Valves and a vacuum ejector sit in a sheet-metal box on the outer face of a machine's column, and a fitter must be able to bare them without undoing the gauge, regulator or hoses in the box's front and rear walls. Measured from the column's face and the box's front, those walls reach 86.5 mm out, are 324 mm high and are 110 mm apart over all; the outer side, top and bottom are open except for a tab at top and bottom, 324 mm apart over their outer faces, each with M3 threads 10 mm from the column at 25 and 85 mm from the front. It sees only knocks and dust in a dry workshop, should match the machine's painted covers, and 300 are made a year.

Three open sides have to be closed by something that comes off in one movement. I fold one strip of 1.5 mm DC01 to a U: a side 328 mm high with a top and a bottom of 88 mm, all 110 mm deep. It draws off sideways, away from the column, and touches nothing that is mounted in the front and rear walls.

With two parallel bends there are no corners to weld. The U's open ends are closed by the box's own walls, and its edges finish flush with them.

Inside, the U measures 325 mm, 1 mm more than over the tabs. At 324 mm there would be no play, and the lid would not go fully home: about 0.08 mm of paint on each of four faces would make it some 0.3 mm too tight, and the walls' edges run right into the bends, where the flanges cannot spring. Of the 1 mm, the paint leaves some 0.7 mm for the folding; the screws draw the flanges on to the tabs.

Two 3.4 mm holes in the top and two in the bottom meet the M3 threads. They lie near the column, where the tabs are, so the visible outer side stays plain. The lid is powder-coated like the other covers.

CAD program (OpenSCAD, mm):

```openscad
// Air box lid.

$fn = 96;
eps = 0.01;

CLEAR_M3 = 3.4;
SHEET = 1.5;  // covers; the inner bend radius is one thickness

BRIDGE_TOP = 617;
AIR_W = 88;
AIR_D = 110;
AIR_Z = [290, BRIDGE_TOP];
AIR_LID_HOLES = [for (y = [25, 85]) [-10, y]];
AIR_LID_PLAY = 0.5;  // at top and bottom, for coat and fold
AIR_LID_Z = [AIR_Z[0] - AIR_LID_PLAY, AIR_Z[1] + AIR_LID_PLAY];

// A rectangle from x = left to x = right, its two left corners rounded.
module outline(left, right, zs, r) {
    hull() {
        for (z = [zs[0] + r, zs[1] - r])
            translate([left + r, z]) circle(r);
        translate([right - 1, zs[0]]) square([1, zs[1] - zs[0]]);
    }
}

// Sheet folded to a U that is open towards +x.
module folded(w, zs, t, depth) {
    translate([0, depth, 0])
        rotate([90, 0, 0])
            linear_extrude(depth)
                difference() {
                    outline(-w, 0, zs, 2 * t);
                    outline(-w + t, eps, [zs[0] + t, zs[1] - t], t);
                }
}

difference() {
    folded(AIR_W, AIR_LID_Z, SHEET, AIR_D);

    // screw holes, through both flanges
    for (p = AIR_LID_HOLES)
        translate([p[0], p[1], AIR_LID_Z[0] - eps])
            cylinder(d = CLEAR_M3, h = AIR_LID_Z[1] - AIR_LID_Z[0] + 2 * eps);
}
```
